Left upright of a nursery chest of drawers; 5,000 a year. Depths run from its front edge, heights from the floor.

- Glides, 3 mm high: depths 12 and 463.
- Top board's underside: height 823. Its headed cam bolts hang at depths 45 and 430, 7.5 mm in from our inner face; 8 mm dowels at 77 and 398, 11 mm in.
- Three rails butt on the inner face. Cam bolts (depth/height): 36/94.5, 467.5/138, 467.5/804. Dowels: 68/94.5, 467.5/106, 467.5/772.
- Runners, 1.2 mm steel, on 3.5 x 16 screws: depths 52, 212, 372; heights 131.5, 377, 622.5. Each presses 143 N down in front and 92 N up behind.
- Back sheet, 3 mm, lies at depth 475; 3 x 15 screws every 120 from height 155 to 755, 11 mm in.
- A vacuum head 75 mm high passes underneath.
- The outer face shows and is wiped damp.

The runner screws settle the thickness. Their pilots go 15.3 mm into the inner face, which would break through 15 mm board; 22 mm MDF leaves 6.7 mm behind them. It also puts the top's dowels and the back's screws in the middle of the edges.

The outline is 820 x 475 mm, standing on the 3 mm glides. A cut-out 84 mm high leaves two legs 90 mm long and 87 mm of clear height. Its inside corners have a 10 mm radius, so a router cutter can turn there. The edges of both faces are rounded by 1 mm for the lacquer and for hands.

All face holes enter from the inner face, so the panel is bored without turning it over and the outer face stays plain. The cams for the top sit there too, 34 mm below the top edge and 12 mm deep. Top, rear and foot edges are bored separately.

CAD program (FreeCAD, mm):

```python
"""Side left."""

import math

import FreeCAD as App
import Part
from FreeCAD import Vector

THICK, BOARD, SHEET = 22, 15, 3
EDGE_R, CORNER_R = 1, 1.5
SIDE_H, SIDE_D = 820, 475
LEG_H, LEG_D = 84, 90
LEG_R = 10
GLIDE_H = 3
GLIDE_IN = 12
GLIDE_RECESS = 1
BASE_Z = GLIDE_H + LEG_H
TOP_Z = GLIDE_H + SIDE_H
TOP_BOLT_IN = 45
RAIL_W, SET_BACK = 70, 2
BACK_H = TOP_Z - BASE_Z
BACK_PITCH, BACK_ROWS = 120, 6
FRONT_H = 242
FRONT_GAP = 3.5
BOX_UP = 35
RUNNER_T = 1.2
RUNNER_HOLES = (35, 195, 355)
WHEEL_D = 19
GRID = 32
CAM_D, CAM_IN, CAM_DEEP = 15, 34, 12
CAM_RAMP_R = 5
BOLT_HOLE = 5
BOLT_THREAD = 11
BOLT_PASSAGE = 8
DOWEL_L, DOWEL_D = 30, 8
DOWEL_IN = 11
SPARE = 0.5
SMALL_SCREW = (3, 15)
RUNNER_SCREW = (3.5, 16)
PILOT = {3: 2, 3.5: 2.5}
CLEARANCE = 0.2

# (y, z) on the inner face
RAIL_Y = BOARD + SET_BACK + RAIL_W / 2
BACK_RAIL_Z = (BASE_Z + RAIL_W / 2, TOP_Z - RAIL_W / 2)
RAIL_JOINTS = [(RAIL_Y - GRID / 2, BASE_Z + BOARD / 2),
               *[(SIDE_D - BOARD / 2, z + GRID / 2) for z in BACK_RAIL_Z]]
RAIL_DOWELS = [(RAIL_Y + GRID / 2, BASE_Z + BOARD / 2),
               *[(SIDE_D - BOARD / 2, z - GRID / 2) for z in BACK_RAIL_Z]]
TRACK_SCREWS = [(BOARD + SET_BACK + y, BASE_Z + BOX_UP + k * (FRONT_H + FRONT_GAP) + WHEEL_D / 2)
                for k in range(3) for y in RUNNER_HOLES]  # flush, clear of the wheel

TOP_JOINTS = (TOP_BOLT_IN, SIDE_D - TOP_BOLT_IN)
TOP_DOWELS = (TOP_BOLT_IN + GRID, SIDE_D - TOP_BOLT_IN - GRID)
BACK_Z = [BASE_Z + BACK_H / 2 + (k - (BACK_ROWS - 1) / 2) * BACK_PITCH for k in range(BACK_ROWS)]
GLIDES = (GLIDE_IN, SIDE_D - GLIDE_IN)

# Panel with two legs
corners = [
    (Vector(0, 0, GLIDE_H), CORNER_R),
    (Vector(0, LEG_D, GLIDE_H), CORNER_R),
    (Vector(0, LEG_D, BASE_Z), LEG_R),
    (Vector(0, SIDE_D - LEG_D, BASE_Z), LEG_R),
    (Vector(0, SIDE_D - LEG_D, GLIDE_H), CORNER_R),
    (Vector(0, SIDE_D, GLIDE_H), CORNER_R),
    (Vector(0, SIDE_D, TOP_Z), CORNER_R),
    (Vector(0, 0, TOP_Z), CORNER_R),
]
arcs = []
for i, (corner, r) in enumerate(corners):
    back = (corners[i - 1][0] - corner).normalize()
    ahead = (corners[(i + 1) % len(corners)][0] - corner).normalize()
    middle = corner + (back + ahead) * (r * (1 - math.sqrt(0.5)))
    arcs.append((corner + back * r, middle, corner + ahead * r))

outline = []
for i, (start, middle, end) in enumerate(arcs):
    outline.append(Part.LineSegment(arcs[i - 1][2], start).toShape())
    outline.append(Part.Arc(start, middle, end).toShape())
side = Part.Face(Part.Wire(outline)).extrude(Vector(-THICK, 0, 0))

# Rounds the edges of both faces.
face_edges = [e for e in side.Edges if abs(e.Vertexes[0].X - e.Vertexes[-1].X) < 0.001]
side = side.makeFillet(EDGE_R, face_edges)

# Inner face: cams, rail bolts and rail dowels
inward = Vector(-1, 0, 0)
holes = [Part.makeCylinder(CAM_D / 2, CAM_DEEP, Vector(0, y, TOP_Z - CAM_IN), inward)
         for y in TOP_JOINTS]
holes += [Part.makeCylinder(BOLT_HOLE / 2, BOLT_THREAD + SPARE, Vector(0, y, z), inward)
          for y, z in RAIL_JOINTS]
holes += [Part.makeCylinder(DOWEL_D / 2, DOWEL_IN + 2 * SPARE, Vector(0, y, z), inward)
          for y, z in RAIL_DOWELS]
side = side.cut(holes)

# Top edge: bolt passages and dowels
down = Vector(0, 0, -1)
holes = [Part.makeCylinder(BOLT_PASSAGE / 2, CAM_IN - CAM_RAMP_R, Vector(-BOARD / 2, y, TOP_Z), down)
         for y in TOP_JOINTS]
holes += [Part.makeCylinder(DOWEL_D / 2, DOWEL_L - DOWEL_IN, Vector(-THICK / 2, y, TOP_Z), down)
          for y in TOP_DOWELS]
side = side.cut(holes)

# Runner screws, sunk through the track
sink_r = RUNNER_SCREW[0] + CLEARANCE
holes = []
for y, z in TRACK_SCREWS:
    head = Vector(RUNNER_T, y, z)
    pilot = Part.makeCylinder(PILOT[RUNNER_SCREW[0]] / 2, RUNNER_SCREW[1] + SPARE, head, inward)
    sink = Part.makeCone(sink_r, 0, sink_r, head, inward)  # 90 degrees
    holes.append(pilot.fuse(sink))
side = side.cut(holes)

# Pilot holes for the back and the glides
pilot_r = PILOT[SMALL_SCREW[0]] / 2
pilot_l = SMALL_SCREW[1] + SPARE
holes = [Part.makeCylinder(pilot_r, pilot_l, Vector(-THICK / 2, SIDE_D + SHEET, z), Vector(0, -1, 0))
         for z in BACK_Z]
holes += [Part.makeCylinder(pilot_r, pilot_l, Vector(-THICK / 2, y, GLIDE_RECESS))
          for y in GLIDES]
side = side.cut(holes)

result = side
Part.show(result)
```
